A flight controller must ride softly above a quadcopter's deck, out of reach of the rotors' 78 Hz. We need the small carrier that it sits on, 200 a year.

The controller is 54 × 39 × 17 mm, weighs 42 g and is stuck down with foam tape at the carrier's centre, which is the datum. Four hollow silicone balls hold the carrier up at (±40, ±11). Each has a 6 mm neck that snaps into a panel 1.5 mm thick, with a head 9 mm across beyond it, and gives 0.4 N/mm. The suspended mass should bring the natural frequency to about 30 Hz.

Cables on both sides leave 100 mm of width, and 50 mm is free the other way. It sits under a closed hatch, out of the rain.

Mass is the figure to watch. Four balls give 1.6 N/mm, and about 50 g on them makes 29 Hz. The controller takes 42 g of that, so the carrier may weigh 7 or 8.

A plain plate of phenolic laminate, 92 × 39 × 1.5 mm, comes to about 7 g. Aluminium of the same size would weigh twice as much. The thickness is what the balls' necks grip. The width equals the controller's, so no edge sticks out below the sockets on its long sides.

The length leaves 3 mm of laminate outside each 6 mm hole, and the corners are rounded to 6 mm. The balls snap in by hand, so there is no metal path for vibration. The plate is cut and drilled on the router in one go.

The part in FreeCAD (millimetres):

```python
"""Controller tray."""

import FreeCAD as App
import Part
from FreeCAD import Vector

DECK_SIZE = (92, 66)
DECK_T = 1.5
FC_SIZE = (54, 39, 17)
ISOLATORS = [(x, y) for x in (-40, 40) for y in (-11, 11)]
ISOLATOR_NECK = 6


def plate(width, length, radius, thickness):
    box = Part.makeBox(width, length, thickness, Vector(-width / 2, -length / 2, 0))
    corners = [e for e in box.Edges if abs(e.Vertexes[0].Z - e.Vertexes[-1].Z) > thickness / 2]
    return box.makeFillet(radius, corners)


def bores(places, d, depth):
    """Round holes that start at z = 0 and run along +z."""
    return [Part.makeCylinder(d / 2, depth, Vector(x, y, 0)) for x, y in places]


tray = plate(DECK_SIZE[0], FC_SIZE[1], 6, DECK_T)
tray = tray.cut(bores(ISOLATORS, ISOLATOR_NECK, DECK_T))

result = tray
Part.show(result)
```
